Please design the inner link of a prosthetic finger. It joins knuckle to fingertip and guides two lines: a 0.9 mm nylon cord that closes the finger and a 1 mm elastic that opens it.

Datum: knuckle pin, x forward, z to the back of the hand.

- Knuckle: slot 5.4 mm wide between lugs of 5 mm radius; 5.16 mm pin. A fixed stop has its front face at x 2, from z 5.5 up. Range 0 to 80°.
- Fingertip: pin at x 25, same diameter, in a fork with a 5.4 mm slot and 5 mm radius. Range 0 to 90°; the slot's end wall, 5 mm ahead of the pin, stops it at both ends.
- Cord: comes down behind a round nose of 2.7 mm radius, centred at x −5.6, z −1.4, and arrives beneath it at z −4.6; enters the tip at z −4.5. Elastic: z 4.3 and 4.5.

The knuckle must close before the tip curls. Cord pull is 40 N in a pinch, and up to 107 N if this finger alone is caught. A 10 N knock may strike 60 mm from the knuckle, from the side or from the palm side. Fingers stand 18 mm apart. 200 a year, in varying sizes.

Two tongues, 5 mm wide, run in the 5.4 mm slots, with a 14.8 mm wide bulge between them. Sizes vary with the wearer, so it is printed in PLA and both bores are drilled to 5.3 mm.

The closing order comes from the cord's path. Behind a round lip the tunnel opens like a funnel, so the cord lifts away from the knuckle pin as the finger bends and its lever grows from 5.2 to 8.6 mm. The lip keeps it near the front pin, at 5.1 to 6.9 mm. The lip's radius is 2.7 mm, three cord diameters.

A shoulder 2 mm high meets the stop when straight. A knock from the palm side gives 600 N mm, or 95 N on about 7 mm²: 14 MPa. Its root is rounded by 0.8 mm. From the side, the tongue sees about 16 MPa beside the bore.

The part in CadQuery (millimetres):

```python
"""Finger segment."""

import math
import cadquery as cq

BORE, LEAD_IN = 5.3, 0.3  # drilled: a running fit on the pin
CORD_D = 0.9
WAY = 2.0  # width of the cord passages
TURN_R = 3 * CORD_D  # the least radius that a cord slides over
CORE_REAR_TOP, CORE_FRONT_GROOVE, CORE_WAIST = 4.0, 1.1, 2.9
FUNNEL_ROOF = 14  # its slope
ELASTIC_ROOF = 5.4
TONGUE_W = 5.0
BACK, HUB_PLAY = 6.2, 0.4
STOP_X = 2
SHOULDER = 2
SHOULDER_R = 0.8  # rounds the shoulder's root
NOSE_R = 0.5

length, hub, outlet = 25, 5, 29
core_bottoms = (4.7, 4.7)  # on the cord's side: rear and front core
lip = (length - 8.5, -5.4)
funnel = 28  # the floor's slope
plan = [(3.5, 3.4), (7.5, 6.2), (12, 7.4), (15.5, 7.3), (19.5, 5)]  # bulge: x, half width
side = [(6.4, -10), (4.6, 0), (3.6, 2.5), (7.5, 5.6), (10, 8), (15.5, 8), (19.5, 4.8), (19.5, -10)]
top_half = 4.5
ball = (13.3, 2.7, 11)  # the cushion on the palm side: x, z, radius


def both_sides(half, axis=0):
    """Half an outline, and its mirror image in reverse."""
    return [*half, *[tuple(-v if k == axis else v for k, v in enumerate(p)) for p in half[::-1]]]


def pin_bore(faces):
    """A bore along y for a pin, with a lead-in at each of the two faces."""
    r, half = BORE / 2, faces / 2
    profile = [(0, half + 1), (r + LEAD_IN, half + 1), (r + LEAD_IN, half), (r, half - LEAD_IN)]
    return cq.Workplane("XY").polyline(both_sides(profile, 1)).close().revolve(360, (0, 0, 0), (0, 1, 0))


def on_turn(centre, r, heading):
    """Where a path that goes round a centre has that heading; r is positive if it turns left."""
    return centre[0] + r * math.sin(math.radians(heading)), centre[1] - r * math.cos(math.radians(heading))


def height_at_rear(point, slope):
    """The height at x = 0 of a sloping line through a point."""
    return point[1] - point[0] * math.tan(math.radians(slope))


widest = max(half for _, half in plan)
top = max(z for _, z in side)

tongues = (
    cq.Workplane("XZ")
    .moveTo(0, -hub)
    .lineTo(length, -hub)
    .tangentArcPoint((length + hub, 0), relative=False)
    .lineTo(length + hub, BACK - NOSE_R)
    .tangentArcPoint((length + hub - NOSE_R, BACK), relative=False)
    .lineTo(length / 2, BACK)
    .lineTo(length / 2, hub + SHOULDER)
    .lineTo(STOP_X, hub + SHOULDER)
    .lineTo(STOP_X, hub + SHOULDER_R)
    .tangentArcPoint((STOP_X - SHOULDER_R, hub), relative=False)
    .lineTo(0, hub)
    .threePointArc((-hub, 0), (0, -hub))
    .close()
    .extrude(TONGUE_W / 2, both=True)
)

# cord on the palm side, elastic on the back
floor_start, floor_end = on_turn(lip, -TURN_R, funnel), on_turn(lip, -TURN_R, -90)
floor_rear = height_at_rear(floor_start, funnel)
cord_ways = (
    cq.Workplane("XZ")
    .moveTo(-10, floor_rear)
    .lineTo(0, floor_rear)
    .lineTo(*floor_start)
    .tangentArcPoint(floor_end, relative=False)
    .lineTo(floor_end[0], -12)
    .lineTo(length + 10, -12)
    .lineTo(length + 10, hub + 1)
    .lineTo(outlet, hub + 1)
    .lineTo(outlet, ELASTIC_ROOF)
    .lineTo(STOP_X, ELASTIC_ROOF)
    .lineTo(STOP_X, hub + 1)
    .lineTo(-10, hub + 1)
    .close()
    .extrude(WAY / 2, both=True)
)
core_tops = (CORE_REAR_TOP, hub - CORE_FRONT_GROOVE)
for x, above, below in zip((0, length), core_tops, core_bottoms):
    core = cq.Workplane("XZ").center(x, (above - below) / 2).circle((above + below) / 2).extrude(WAY, both=True)
    cord_ways = cord_ways.cut(core)
roof_start, roof_end = on_turn(lip, -TURN_R - WAY, FUNNEL_ROOF), on_turn(lip, -TURN_R - WAY, -25)
waist = (
    cq.Workplane("XZ")
    .moveTo(0, height_at_rear(roof_start, FUNNEL_ROOF))
    .lineTo(*roof_start)
    .tangentArcPoint(roof_end, relative=False)
    .polarLine(3.3, -25)
    .lineTo(length, CORE_WAIST)
    .lineTo(0, CORE_WAIST)
    .close()
    .extrude(WAY, both=True)
)
cord_ways = cord_ways.cut(waist)

flanks = both_sides([(widest + 0.3, -12), (widest + 0.3, -2), (top_half, top), (top_half, 12)])
segment = (
    cq.Workplane("XY")
    .polyline(both_sides(plan, 1))
    .close()
    .extrude(12, both=True)
    .intersect(cq.Workplane("XZ").polyline(side).close().extrude(10, both=True))
    .intersect(cq.Workplane("YZ").polyline(flanks).close().extrude(length))
    .intersect(cq.Workplane("XY").sphere(ball[2], direct=(1, 0, 0)).translate((ball[0], 0, ball[1])))
)

# room for the forks
forks = cq.Workplane("XZ").pushPoints([(0, 0), (length, 0)]).circle(hub + HUB_PLAY).extrude(10, both=True)
segment = segment.cut(forks).union(tongues).cut(cord_ways)

# where the elastic comes out
segment = segment.cut(cq.Workplane("XY", origin=(outlet, 0, BACK)).circle(WAY / 2 + 0.5).extrude(2, both=True))

bore = pin_bore(TONGUE_W)
segment = segment.cut(bore).cut(bore.translate((length, 0, 0)))

result = segment
```
